A fan rotor turns on this shaft at 13,000 rpm, day and night for five years. Positions run from the outer face of the outlet bearing; plus is toward the inlet.

- Two ball bearings with 3.00 mm bores, at 0 to 3 and 12.7 to 15.7 mm. The inner rings must slide on the shaft, so that a spring can load them.
- That spring, 3.3 mm inside, sits from 15.7 to 18.7 mm.
- A DIN 6799 clip, size 1.9 and 0.5 mm thick, bears on the outlet bearing from outside. It holds 2.5 N from spring and air.
- The plastic hub begins at 18.7 mm and may be moulded round the shaft. Its nose ends at 24.5 mm, at the bottom of a shallow dimple; keep 1 mm of plastic over the shaft. The hub must neither turn on the shaft nor pull off.
- A label closes the outlet side at -2.2 mm. The rotor can be pushed 0.5 mm toward it without touching.
- 500,000 a year.

The bearings set the journal: 2.99 mm, ground, slides in a 3.00 mm bore with hardly any play. Stainless steel 420 is hardened so that the sliding rings and the clip do not wear it.

The shaft is 24.5 mm long, from -1.5 to 23 mm. Pushed in by 0.5 mm, its tip still clears the label by 0.2 mm. The other end has 1.5 mm of plastic over it.

The clip's groove is 1.9 mm across and 0.55 mm wide, starting at -0.5 mm. Its outer wall draws the clip against the bearing. Even there, 2.5 N gives only 2.5 / 2.8 mm² = 0.9 MPa.

In the hub, a 3 mm knurl stops turning and a neck, 2.6 mm across and 0.7 mm wide, stops the hub from pulling off. The knurl is 2.9 mm across, under the journal's size, so the shaft can pass through a centreless grinder after the knurl is rolled. Both ends have 0.3 mm chamfers; the one at the outlet leads the shaft into the bearings.

The part in FreeCAD (millimetres):

```python
"""Shaft. A ground journal with the clip's groove; a neck and a knurl key it into the hub.

z = 0 is the shaft's outlet end, at -1.5 mm in the brief; plus z is toward the inlet.
TUBE_Z (the outlet bearing's outer face) and SHAFT_Z (the shaft's end) count from the fan's outlet face.
"""

import FreeCAD as App
import Part
from FreeCAD import Vector

BEARING_BORE = 3
SHAFT_D = BEARING_BORE - 0.01
TUBE_Z = 2.3
SHAFT_Z, SHAFT_L, SHAFT_END, GROOVE_D, GROOVE_W = 0.8, 24.5, 0.3, 1.9, 0.55  # with the rotor pushed in by 0.5, the tip still clears the label
KNURL_D, KNURL_L, NECK_D, NECK_W = 2.9, 3, 2.6, 0.7  # the knurl stays under the journal, which is ground centreless
CLIP_T = 0.5
GROOVE_AT, NECK_AT = TUBE_Z - CLIP_T - SHAFT_Z, SHAFT_L - KNURL_L - NECK_W

journal = Part.makeCylinder(SHAFT_D / 2, SHAFT_L - KNURL_L)
knurl = Part.makeCylinder(KNURL_D / 2, KNURL_L, Vector(0, 0, SHAFT_L - KNURL_L))
shaft = journal.fuse(knurl)
ends = [e for e in shaft.Edges if min(abs(e.CenterOfMass.z), abs(e.CenterOfMass.z - SHAFT_L)) < 1e-6]
shaft = shaft.makeChamfer(SHAFT_END, ends)

for root, at, wide in ((GROOVE_D, GROOVE_AT, GROOVE_W), (NECK_D, NECK_AT, NECK_W)):
    base = Vector(0, 0, at)
    ring = Part.makeCylinder(SHAFT_D, wide, base).cut(Part.makeCylinder(root / 2, wide, base))
    shaft = shaft.cut(ring)

result = shaft.removeSplitter()
Part.show(result)
```
